- Job: lets a bolt clamp across a hollow frame beam of a drone without crushing it.
- The beam is aluminium box section, 40 x 76 mm with 2 mm walls. The bolt crosses its 76 mm height, midway between the sides.
- Bolt: M6, through 6.2 mm holes.
- An 8 mm power lead runs along some beams, its centre 10 mm from the bolt's axis.
- It goes in from the beam's open end, up to 86 mm, and must stay in line with the holes until the bolt arrives.
- Load: the bolt's clamping force, with vibration.
- 200,000 a year.

Without a support inside, the bolt would pull the beam's 2 mm walls together and lose its tension. A plain tube is enough. It is sawn from stock 6061-T6 and tumbled to break its edges.

- Its length is 71.85 mm, 0.15 mm less than the beam's inside height of 76 - 2 x 2 = 72 mm. At the full 72 mm it would have no room to slide in, and would jam if it were slightly long or the beam slightly low. It is sawn to 0.1 to 0.2 mm less than the beams measure inside, 71.8 to 71.9 mm at their nominal size; the bolt draws the walls in by that little.
- The 7 mm bore leaves the M6 bolt 0.5 mm all round, so a spacer glued slightly off still lets it pass.
- The outside is 10 mm. The lead's near edge lies 6 mm from the bolt's axis, so 1 mm stays free.
- The section is 0.785 x (10² - 7²) = 40 mm². At a yield of about 240 MPa it holds 9.6 kN, and the bolt's tightening must stay below that. An M6 bolt of class 8.8 pulls about 10 kN when fully tightened, which is too much. Tighten it to 8 N m: that gives 8 / (0.2 x 0.006) = 6.7 kN dry, and 8.9 kN if the thread is oiled (0.15 in place of 0.2).
- Aluminium like the beam, it expands with it and starts no corrosion between the two.

CAD program (CadQuery, mm):

```python
"""Beam spacer."""

import cadquery as cq

BEAM = (40, 76)
BEAM_WALL = 2
SLIDE_GAP = 0.15  # room to slide into the beam; the bolt closes it
BEAM_SPACER = (10, 1.5, BEAM[1] - 2 * BEAM_WALL - SLIDE_GAP)


def plain_tube(d, wall, length):
    return (
        cq.Workplane("XY")
        .workplane(offset=-length / 2)
        .circle(d / 2)
        .circle(d / 2 - wall)
        .extrude(length)
    )


result = plain_tube(*BEAM_SPACER)
```
